- This part closes a load-holding valve's bore, carries its solenoid and covers a spool's centring spring. 3,000 a year.
- Datum: the spool's axis on the iron body's front face; x right, y up, z outward.
- Lock bore: 15 mm, at (4, 26), 200 bar. Its poppet must stop against this part at z = 0. An 11.8 mm plunger passes through on the same axis.
- Solenoid: M20x1.5 stud 11 mm long, O-ring 17.3 x 2.2, 34 mm flange seated at z = 32. It must line up with the poppet.
- Spring pack on the spool's axis: 24.6 mm across, rests at z = 22.8. A 13 mm screw head moves out to z = 27.8.
- The spool can push outward with 1,000 N.
- The iron body ends at x = 20, where a separate casting begins that may stand slightly proud. The body's top edge is at y = 46.
- A neighbouring cover begins at x = 21 for y from −26 to 3.

Load pressure fills this block, and a pore would let the mast creep. So I forge it in 6061-T6, with 3 degrees of draft from a parting at z = 13, and machine the bores.

An O-ring 17 x 2 round the lock lies in a groove of 21 mm outside diameter. At 200 bar it pushes the block off with 346 mm² × 20 MPa = 6.9 kN. Three M6 screws of grade 12.9 hold about 9 kN each. Two of them stand on opposite sides of the lock, at (−14, 35) and (15, 10.5). Their heads sink to z = 31.5, just under the solenoid's flange, so the solenoid must come out before the block.

Two 4 mm dowels line the solenoid up with its poppet. The passage narrows to 13 mm at the face, which lets the plunger through and stops the 15 mm poppet.

Beyond x = 19.5 the face is cut back by 1 mm, so the block bears on the body alone.

The model, in FreeCAD:

```python
"""Tilt block."""

import math

import FreeCAD as App
import Part
from FreeCAD import Vector

BODY_W = 158
TILT_X = 138
LOCK = (4, 26)  # lock poppet and solenoid, from their spool
STROKE = 6
PACK = 23
SUNK = 0.2  # a seal plate lies this far under the face, so that it never holds its block off
SEAL_W = 2.7
BLOCK_H = 32
BLOCK_EAR = 26.5
BLOCK_SEAT = 25.5
PARTING, FORGE_DRAFT, FORGE_STOCK = 13, 3, 1
BLOCK_SCREWS = [(-14, 35), (-7, -22), (15, 10.5)]
BLOCK_OUTLINE = [(-22.5, 43.5), (-22.5, 28), (-16.5, 21), (-16.5, -14), (-15, -29.5), (2, -29.5), (18, -23),
                 (18, -6), (21, 5), (21, 43.5)]
BLOCK_PAD = [(-13.5, 22), (-13.5, -17), (0, -25), (15, -20), (15, 22)]
BLOCK_LUG = [(-8, 4), (-21, -3), (-21, -12), (-8, -20)]
DOWELS = [(-10, 17), (11, -17)]
DOWEL_D = 4
DOWEL_OUT = 4
REBATE_X, REBATE = BODY_W - TILT_X - 0.5, 1  # the block bears on the iron body alone
M6_CLEAR = 6.6
POINT = math.tan(math.radians(20))
M20 = [("lead", 22.2, 0, 60), ("flat", 21.25, 2.8), ("tap", 20, 13.5, 1.5)]
FACE_SEAL = ("flat", 20, 1.5)  # only its depth of 1.5 is used here, for the groove round the lock
POPPET_SEAL = 21  # what covers a poppet's bore has a groove with both walls, for an O-ring 17 x 2
SPRING_ROOM = ("-Z", (0, 0, 0), [("flat", 25.5, PACK - SUNK), ("flat", 19, PACK + STROKE - 0.5)])
BLOCK_HOLES = [
    SPRING_ROOM, ("+Z", (*LOCK, BLOCK_H), [*M20, ("drill", 18.5, 16), ("drill", 15, 24), ("drill", 13, BLOCK_H + 0.5)]),
    *[("-Z", (*at, 0), [("drill", M6_CLEAR, BLOCK_EAR + 3)]) for at in BLOCK_SCREWS],
    *[("+Z", (*at, BLOCK_H), [("flat", 11, BLOCK_H - BLOCK_SEAT)]) for at in BLOCK_SCREWS],
    *[("-Z", (*at, 0), [("ream", DOWEL_D + 0.03, DOWEL_OUT + 1), ("drill", DOWEL_D - 0.2, DOWEL_OUT + 2)]) for at in DOWELS]]


def turned(outline):
    """A solid of revolution about Z, closed to the axis at both ends of its outline."""
    points = [Vector(r, 0, z) for r, z in dict.fromkeys([(0, outline[0][1]), *outline, (0, outline[-1][1])])]
    face = Part.Face(Part.makePolygon([*points, points[0]]))
    return face.revolve(Vector(0, 0, 0), Vector(0, 0, 1), 360)


def on(face, at):
    """A place on a face, with z pointing out of it."""
    return App.Placement(Vector(*at), App.Rotation(Vector(1, 0, 0), 180 if face == "-Z" else 0))


def hole(steps):
    outline, depth = [], 0
    for (how, d, end, *more), (_, below, *_) in zip(steps, [*steps[1:], ("", 0)]):
        outline += [(d / 2, -depth), (d / 2, -end)]
        slope = 1 / math.tan(math.radians(more[0] / 2)) if how == "lead" else POINT * (how == "drill")
        depth = end + (d - below) / 2 * slope
    return turned([*outline, (0, -depth)][::-1])


def drill(piece, holes):
    """Cuts stepped holes into a piece."""
    return piece.cut([hole(steps).transformed(on(face, at).toMatrix()) for face, at, steps in holes]).removeSplitter()


def profile(outline, z, corner, inset=0):
    """A counterclockwise outline with its corners rounded, then moved inwards by the inset."""
    points = [Vector(x, y, z) for x, y in outline]
    corners = []
    for before, at, after in zip(points[-1:] + points[:-1], points, points[1:] + points[:1]):
        a = (at - before).normalize()
        b = (after - at).normalize()
        turn = 1 if a.cross(b).z > 0 else -1  # -1 at an inner corner
        in_a, in_b = Vector(-a.y, a.x, 0), Vector(-b.y, b.x, 0)
        centre = at + (in_a + in_b) * (turn * corner / (1 + in_a.dot(in_b)))
        reach = turn * corner - inset
        corners.append([centre - way * reach for way in (in_a, (in_a + in_b).normalize(), in_b)])
    edges = []
    for (start, middle, end), (following, *_) in zip(corners, corners[1:] + corners[:1]):
        edges += [Part.Arc(start, middle, end).toShape(), Part.LineSegment(end, following).toShape()]
    return Part.Wire(edges)


def prism(outline, z0, z1, corner, taper, edge=0):
    inset = abs(z1 - z0) * math.tan(math.radians(taper))
    piece = Part.makeLoft([profile(outline, z0, corner), profile(outline, z1, corner, inset)], True, True)
    if edge:
        piece = piece.makeFillet(edge, [e for e in piece.Edges if e.CenterOfMass.z > z1 - 0.01])
    return piece


def forged(outline, top, corner, edge):
    """Drafted both ways from the parting."""
    lower = prism(outline, PARTING, -FORGE_STOCK, corner, FORGE_DRAFT)
    return prism(outline, PARTING, top, corner, FORGE_DRAFT, edge).fuse(lower).removeSplitter()


def seam(joined, one, other):
    """The edges along which two joined pieces meet."""
    edges = []
    for e in joined.Edges:
        middle = Part.Vertex(e.valueAt((e.FirstParameter + e.LastParameter) / 2))
        if all(middle.distToShape(piece)[0] < 0.001 for piece in (one, other)):
            edges.append(e)
    return edges


def block_forging():
    body = forged(BLOCK_OUTLINE, BLOCK_EAR, 6, 1.5)
    lug = forged(BLOCK_LUG, PARTING + 3, 3, 1.5)
    forging = body.fuse(lug).removeSplitter()
    forging = forging.makeFillet(2, seam(forging, body, lug))
    pad = prism(BLOCK_PAD, BLOCK_EAR - 2, BLOCK_H + FORGE_STOCK, 5, FORGE_DRAFT, 2.5)
    forging = forging.fuse(pad).removeSplitter()
    boss = Part.makeCone(16.2, 15.7, BLOCK_H + FORGE_STOCK - (BLOCK_EAR - 2), Vector(*LOCK, BLOCK_EAR - 2))
    return forging.fuse(boss).removeSplitter()


def block():
    piece = block_forging().common(Part.makeBox(100, 100, BLOCK_H, Vector(-50, -50, 0)))
    seal_groove = Part.makeCylinder(POPPET_SEAL / 2, FACE_SEAL[2], Vector(*LOCK, 0)).cut(
        Part.makeCylinder(POPPET_SEAL / 2 - SEAL_W, FACE_SEAL[2], Vector(*LOCK, 0)))
    return drill(piece.cut(seal_groove), BLOCK_HOLES)


rebate = Part.makeBox(50 - REBATE_X, 100, REBATE, Vector(REBATE_X, -50, 0))

result = block().cut(rebate).removeSplitter()
Part.show(result)
```
